The free end of a robot vacuum's roller needs a bearing that comes out together with the roller when the owner cuts off hair. Positions along the roller's axis count from the robot's middle.

- Journal: acetal, 12 mm across with a slight taper, from x = −82.2 to −90.
- The hood round it is an arch: 22 mm radius about the axis, with nearly straight sides down to 13 mm below it.
- Posts on a removable guard stand from x = −92.2 outward and keep the cap in.
- 1,250 rpm, about 2 N on the bearing, dust and hair, no regular greasing.
- The bearing must not turn with the roller.
- 50,000 pieces a year.

The hood's arch is not round, so a plate of the same outline cannot turn in it. The cap is such a plate, 1.8 mm thick, with 0.25 mm of room to the arch so that it slides out by hand. Its outer face lies at x = −92, which leaves 0.2 mm to the guard's posts.

A 16 mm boss on the plate holds the bearing bore, 12.2 mm at the mouth and narrowing inward with the journal's taper. The bore is closed at the outer end, which keeps dirt from coming in that way.

Nylon runs dry on acetal at this load. The pressure is 2 / (12 × 6.5) = 0.026 MPa, and at 0.79 m/s that makes 0.02 MPa m/s. No separate bush is needed. The cap is injection moulded between two plates, with the gate in the middle of the outer face, clear of the bearing.

CAD program (FreeCAD, mm):

```python
"""Roller cap. The bearing at the roller's free end, in the robot's coordinates."""

import math
import FreeCAD as App
import Part
from FreeCAD import Vector

DRAFT = 0.6
ROLLER_Y = -15
ROLLER_D = 40
HOOD_R = 22
HOOD_LOW = 7


def sind(angle):
    return math.sin(math.radians(angle))


def tand(angle):
    return math.tan(math.radians(angle))


def outline(points, x, r=0):
    """A polygon in (y, z) at x with round corners; a third number is that corner's own radius."""
    corners, edges = [], []
    for k, point in enumerate(points):
        here, radius = Vector(x, *point[:2]), point[2] if len(point) > 2 else r
        back, on = ((Vector(x, *points[i % len(points)][:2]) - here).normalize() for i in (k - 1, k + 1))
        half = math.degrees(back.getAngle(on)) / 2
        leg = radius / tand(half)
        corners.append((here + back * leg, here + (back + on).normalize() * (radius * (1 / sind(half) - 1)), here + on * leg))
    for k, (a, middle, b) in enumerate(corners):
        if (a - b).Length > 1e-6:
            edges.append(Part.Arc(a, middle, b).toShape())
        following = corners[(k + 1) % len(corners)][0]
        if (b - following).Length > 1e-6:
            edges.append(Part.LineSegment(b, following).toShape())
    return Part.Face(Part.Wire(edges))


def drafted_disc(d, start, end, at, draft=DRAFT):
    """A disc in (y, z), true at start, drawn along x to end and narrowing by the draft."""
    length = abs(end - start)
    way = Vector(1 if end > start else -1, 0, 0)
    return Part.makeCone(d / 2, d / 2 - length * tand(draft), length, Vector(start, *at), way)


def hood_section(x, grow=0, low=HOOD_LOW):
    r = HOOD_R + grow
    top = ROLLER_D / 2 + r
    return outline([(ROLLER_Y - r - 0.4, low), (ROLLER_Y + r + 0.4, low), (ROLLER_Y + r - 0.3, top, r - 0.5), (ROLLER_Y - r + 0.3, top, r - 0.5)], x)


axis = (ROLLER_Y, ROLLER_D / 2)
cap = hood_section(-92, -0.25).extrude(Vector(-90.2 + 92, 0, 0))
cap = cap.fuse(drafted_disc(16, -90.2, -83.5, axis)).removeSplitter()
cap = cap.cut(drafted_disc(12.2, -83.5, -90.2, axis))

result = cap
Part.show(result)
```
